A small robot's wheel is held on its axle by one M5 bolt. Between the bolt's head, 8 mm across the flats, and the wheel we need a piece that pulls the wheel's metal hub home.

Datum: the hub's outer end face, 20 mm across with a 10 mm bore. The axle's end, with its M5 thread 12 mm deep, lies 3 mm below it. Round the hub is a nylon rim, 0.1 mm lower, in a recess 24.6 mm in diameter and 2 mm deep. The rim is only pressed on the hub, so this piece must also stop it from creeping off outward. The bolt is 16 mm long and needs at least 8 mm of thread. It all sits in the open, in mud and salt. Four per robot, 400 a year.

A plain disc does both jobs. At 24 mm it reaches 2 mm over the rim all round, so the rim can't walk off, and still drops into the 24.6 mm recess. The hub stands 0.1 mm higher, so the bolt's force goes into metal and the nylon isn't squeezed.

The bolt's head is smaller than the hub's 10 mm bore, so the disc has to bridge the gap without dishing. A standard washer is too thin for that; 4 mm of S235 steel is stiff enough. It leaves the bolt 16 - 4 - 3 = 9 mm in the axle.

The disc is laser cut from sheet with a 5.5 mm hole, tumbled to take off the edges, and zinc plated against mud and salt.

The model, in OpenSCAD:

```openscad
// Wheel retainer. Draws the hub against the axle's shoulder.

$fn = 96;

retainer = [24, 4];  // diameter, thickness
clear_5 = 5.5;
eps = 0.01;

// Flat-bottomed holes down from each place.
module bore(places, diameter, depth) {
    for (p = places)
        translate([p[0], p[1], p[2] - depth - eps])
            cylinder(d = diameter, h = depth + 2 * eps);
}

difference() {
    cylinder(d = retainer[0], h = retainer[1]);
    bore([[0, 0, retainer[1]]], clear_5, retainer[1]);
}
```
